We need the end piece of a bolt cutter handle. It must hold two eyes at once, each on its own 7.96 mm bolt with an 18.8 mm long shoulder. Datum is the centre bolt, x toward the hand, y outward. At (0, 0) sits the opposite handle's eye, 8.5 mm thick and 7.5 mm in radius, which swings 116 degrees open from here. At (-5.5, 25) sits the jaw's eye, 8.5 mm thick and 8.5 mm in radius.

Loads are 5.4 kN at the centre and 5 kN at the jaw. The handle tube begins 0.5 mm behind (51, 24.5) and rises 8 degrees; its oval bore of 18.6 by 8.6 mm flares by 1 mm a side over the 1.8 mm at its mouth, and can be pressed inward once fitted. A hand pushes with 400 N, 219 mm along the tube, in plane or sideways. That point is 270 mm from the centre bolt.

Each handle has 1.2 degrees left to close in this position, and they must then stop each other at y = 0. Rain and grit. 20,000 a year.

Both eyes are equally thick and lie in one plane, so one slot can take them. A disc cutter saws it 8.9 mm wide with a straight, slanting floor. The floor passes 9.8 mm from the centre bolt and 11 mm from the jaw bolt, which clears radii of 7.5 and 8.5 mm.

The fork is 18 mm thick, inside the bolts' 18.8 mm shoulders, and its cheeks are 4.55 mm each. At the centre they bear 5,400/(2 × 4.55 × 8) = 74 MPa.

The blank is drop forged in 42CrMo4, then hardened and tempered. Behind the fork it thins to a 10.5 mm web with a 14.5 mm rib along the outer edge. The 18 × 8 mm spigot fills the tube for 50 mm. Its root, with a 3 mm radius, sees 265 MPa in plane and 560 MPa sideways from the hand.

A forged lug 42.5 mm behind the centre bolt, 0.9 mm off the middle line, makes the stop.

The part in CadQuery (millimetres):

```python
"""Female head."""

from math import acos, atan2, cos, hypot, sin
import cadquery as cq

TAIL = cq.Vector(75.5, 25, 0)      # jaw's bolt, in the frame of the whole cutter
CENTRE = cq.Vector(81, 0, 0)       # centre bolt, in the same frame; origin of this part
LINK = TAIL - CENTRE
FORK_PLAY = 0.4                    # of an eye in its fork
DRAFT, POCKET_DRAFT = 5, 30        # of the forgings
JAW_T = 8.5
FORK_T, RIB_T, WEB_T = 18, 14.5, 10.5
SLOT_W, LINK_D = JAW_T + FORK_PLAY, 8
EYE_R, BLEND_R, RIM_R, BACK_R = 7.5, 1.5, 1.2, 5
BACK = cq.Location(LINK, cq.Vector(0, 0, 1), 3) * cq.Location((0, EYE_R, 0))     # runs along the outer edge
MOUTH = cq.Location((51, 24.5, 0), (0, 0, 1), 8)   # where the tube meets the head
SHOULDER_W, SHOULDER_R = 22.5, 2
SPIGOT_L, ROOT_R = 50, 3
LUG_X, LUG_GAP, LUG_R = 42.5, 1.8, 2.5
EYES = [(LINK.x, LINK.y, EYE_R), (-13, 10.2, -9), (0, 0, EYE_R)]
FEMALE_NECK = [(10.6, 4, -3)]
LUG = [(31, 3.3, -6), (LUG_X - LUG_R, LUG_GAP / 2 + LUG_R, LUG_R), (LUG_X, LUG_GAP / 2 + LUG_R, LUG_R), (51.5, 6, -6)]
POCKET = [(-30, -20, 0), (50, -20, 0), (42.5, 21.5, 3), (-30, 20, 0)]
FEMALE_CHEEK = [(-25, -15, 0), (18.5, -15, 0), (-10, 16, 27.5), (10, 45, 0), (-25, 45, 0)]
FEMALE_SLOT = [(11.5, -9), (4, 35)]
OVAL_W = 22
TUBE_WALL, OVAL_T = 2, 12
DIMPLE_AT, DIMPLE_R, DISH_R = 38.5, 4, (26, 14)
DIMPLE_DEPTH, DISH_DEPTH = 1.8, 0.6


def contour(circles, level=0):
    """The outline of a belt laid anticlockwise round circles (x, y, r); r < 0 is a hollow, r = 0 a corner."""
    runs = []
    for (x0, y0, r0), (x1, y1, r1) in zip(circles, circles[1:] + circles[:1]):
        dx, dy = x1 - x0, y1 - y0
        out = atan2(dy, dx) - acos((r0 - r1) / hypot(dx, dy))
        runs.append((
            (x0 + r0 * cos(out), y0 + r0 * sin(out)),
            (x1 + r1 * cos(out), y1 + r1 * sin(out)),
        ))
    belt = cq.Workplane("XY", origin=(0, 0, level)).moveTo(*runs[0][0])
    for (_, b), (c, _) in zip(runs, runs[1:] + runs[:1]):
        belt = belt.lineTo(*b)
        if b != c:
            belt = belt.tangentArcPoint(c, relative=False)
    return belt.close()


def nearest(edges, point):
    """The edge that passes closest to the point."""
    vertex = cq.Vertex.makeVertex(*point)
    return edges.newObject([min(edges.vals(), key=lambda e: e.distance(vertex))])


def dimple():
    """What the crimp displaces inside the tube wall, a pit in a shallow dish."""
    dish_z = OVAL_T / 2 - DISH_DEPTH + DISH_R[1]
    dish_floor = OVAL_T / 2 - DISH_DEPTH - TUBE_WALL
    pit = cq.Workplane("XY", origin=(DIMPLE_AT, 0, OVAL_T / 2 - DIMPLE_DEPTH + DIMPLE_R)).sphere(DIMPLE_R + TUBE_WALL)
    return (
        cq.Workplane("XY", origin=(DIMPLE_AT, 0, dish_z))
        .ellipseArc(DISH_R[0] + TUBE_WALL, DISH_R[1] + TUBE_WALL, 180, 360, startAtCurrent=False)
        .close()
        .revolve(360, (0, 0, 0), (1, 0, 0))
        .union(pit)
        # the edge between pit and dish
        .edges(cq.selectors.BoxSelector((DIMPLE_AT - 10, -10, dish_floor), (DIMPLE_AT + 10, 10, dish_floor + 1)))
        .fillet(DIMPLE_R - TUBE_WALL)
    )


def spigot_half():
    """The upper half of the spigot."""
    return (
        cq.Workplane("YZ", origin=(-2, 0, 0))
        .slot2D(OVAL_W - 2 * TUBE_WALL, OVAL_T - 2 * TUBE_WALL)
        .extrude(SPIGOT_L + 2)
        .edges(">X")
        .fillet(3.5)
        .cut(dimple())
        .intersect(cq.Workplane("XY").box(200, 100, 50, centered=(True, True, False)))
    )


def head_forging(neck, cheek):
    """Three levels (web, rib along back and shoulder, cheek of the fork), blended, within one drafted outline."""
    corners = [
        (MOUTH * cq.Location((-SHOULDER_R, side * (SHOULDER_W / 2 - SHOULDER_R), 0))).toTuple()[0]
        for side in (-1, 1)
    ]
    outline = contour(EYES + neck + LUG + [(x, y, SHOULDER_R) for x, y, _ in corners])

    # rib level, rounded off toward the back
    rib = (
        cq.Sketch()
        .polygon([(-50, 0), (RIB_T / 2 - 3, 0), (-3, RIB_T / 2), (-50, RIB_T / 2), (-50, 0)])
        .vertices(">Y and (not <X)")
        .fillet(BACK_R)
    )
    rib_plane = cq.Plane(BACK * cq.Location((-20, 0, 0)) * cq.Location(cq.Plane.named("YZ")))
    forging = cq.Workplane(rib_plane).placeSketch(rib).extrude(90)

    # web level, blended at root and rim
    forging = forging.cut(contour(POCKET, RIB_T / 2).extrude(-(RIB_T - WEB_T) / 2, taper=POCKET_DRAFT))
    forging = nearest(forging.edges(), (20, 20, WEB_T / 2)).fillet(BLEND_R)
    forging = nearest(forging.edges(), (20, 23.5, RIB_T / 2)).fillet(BLEND_R)

    # cheek level, blended likewise
    forging = forging.union(contour(cheek).extrude(FORK_T / 2, taper=POCKET_DRAFT / 2))
    forging = nearest(forging.edges(), (13.7, 26, RIB_T / 2)).fillet(BLEND_R)
    forging = nearest(forging.edges(">Z"), (20, 20, FORK_T / 2)).fillet(BLEND_R)

    # outline with its draft, rounded all the way round
    forging = forging.intersect(outline.extrude(FORK_T, taper=DRAFT))
    forging = nearest(forging.edges(), (LINK.x - EYE_R, LINK.y, FORK_T / 2)).fillet(RIM_R)

    # spigot, blended into the shoulder
    forging = forging.union(cq.Workplane(obj=spigot_half().val().moved(MOUTH)))
    root = (MOUTH * cq.Location((0, 0, OVAL_T / 2 - TUBE_WALL))).toTuple()[0]
    forging = nearest(forging.edges(), root).fillet(ROOT_R)
    return forging.mirror("XY", union=True)


forging = head_forging(FEMALE_NECK, FEMALE_CHEEK)
floor = FEMALE_SLOT

slot = (
    cq.Workplane("XY")
    .polyline([*floor, (-20, floor[1][1]), (-20, floor[0][1])])
    .close()
    .extrude(SLOT_W / 2, both=True)
)
bolts = (
    cq.Workplane("XY")
    .pushPoints([(0, 0), (LINK.x, LINK.y)])
    .circle(LINK_D / 2)
    .extrude(FORK_T, both=True)
)

result = forging.cut(slot).cut(bolts)
```
